Twenty heated slide holders ride on a turning plate inside a tub. Design the plate. Radii in mm; angles from one holder's centreline.

- Spindle: 11.9 boss on a 37 flange below, M4 threads at radius 14, at 0, 110 and 220 degrees.
- Holders, every 18 degrees: 30.8 wide from radius 106 to 161; a 14 wide spine carries the slide's end stop in to radius 100.2, and the stop's window, open below from 102.2 to 106, must drain; a 26 wide foot reaches 191.8, with M3 screws at radius 188, 9 either side. Each heater lead goes down through a grommet (hole 10) at radius 115.
- Centre cover on top: radius 98, five M3 screws at 92.5. A supply lead comes up beneath it.
- Underneath: five circuit boards at radius 53, each on two M3 screws 36 apart; an M4 home flag at radius 90.

The tub's wall is at radius 194.7. Water, buffers, ethanol and oil must run off into the tub. A stepper starts and stops the plate; a hand may lean on its rim with 30 N. 250 a year.

The holders' feet reach radius 191.8, so the plate has a radius of 192 and turns 2.7 mm clear of the tub.

It is 4.76 mm aluminium 5052, laser cut and anodised against the liquids. It weighs about 1.35 kg; the same plate in steel would be 3.9 kg for the stepper to start and stop. The thickness gives each M3 hole over nine turns of thread, so holders, boards and cover need no nuts.

Liquid drains between the holders. The gap there widens outward, so each has two slots: 4 x 22 mm inside and 8 x 40 mm outside. A 3.6 mm hole drains each holder's inner end.

A 12 x 22 mm slot near the spindle brings the supply lead up under the cover.

The hand's 30 N at 192 mm is 5.8 N m. Tilting over the flange's edge, a single spindle screw would take at most 5.8 / 0.032 = 181 N, which an M4 holds easily.

The model, in CadQuery:

```python
"""Slide carousel."""

import math

import cadquery as cq


def on(angles, places):
    """The places, repeated at each angle about the spindle."""
    turns = [math.radians(a) for a in angles]
    return [
        (x * math.cos(a) - y * math.sin(a), x * math.sin(a) + y * math.cos(a))
        for a in turns
        for x, y in places
    ]


def both(v):
    return -v, v


BORE = 12
SPINDLE_SCREWS = on((0, 110, 220), [(14, 0)])  # uneven, so that the plate fits one way only
HOME_R = 90
SLIDES = 20
SLIDE_R = 103
CAROUSEL_R = 192
CAROUSEL_T = 4.76
STATIONS = [360 * k / SLIDES for k in range(SLIDES)]
STATION_SCREWS = on(STATIONS, [(SLIDE_R + 85, y) for y in both(9)])
HEATER_ANGLES = [72 * k + 27 for k in range(5)]
HEATER_HOLES = on(HEATER_ANGLES, [(53, y) for y in both(18)])
FLAG = on([180 / SLIDES], [(HOME_R, 0)])
DISH_R = 98
DISH_SCREWS = on([72 * k - 9 for k in range(5)], [(DISH_R - 5.5, 0)])
HARNESS_SLOT = (-26, 0)


piece = (
    cq.Workplane("XY")
    .circle(CAROUSEL_R)
    .circle(BORE / 2)
    .pushPoints(SPINDLE_SCREWS)
    .circle(4.5 / 2)
    .polarArray(SLIDE_R + 12, 0, 360, SLIDES)  # lead holes
    .circle(10 / 2)
)
for x, length, width in ((19, 22, 4), (55, 40, 8)):  # runoff
    piece = piece.polarArray(SLIDE_R + x, 180 / SLIDES, 360, SLIDES).slot2D(length, width)
piece = (
    piece.polarArray(SLIDE_R + 1.2, 0, 360, SLIDES)
    .circle(3.6 / 2)  # drains each end stop's window
    .pushPoints([HARNESS_SLOT])
    .slot2D(22, 12, 90)
    .pushPoints(STATION_SCREWS + HEATER_HOLES + DISH_SCREWS)
    .circle(3 / 2)
    .pushPoints(FLAG)
    .circle(4 / 2)
    .extrude(CAROUSEL_T)
)

result = piece
```
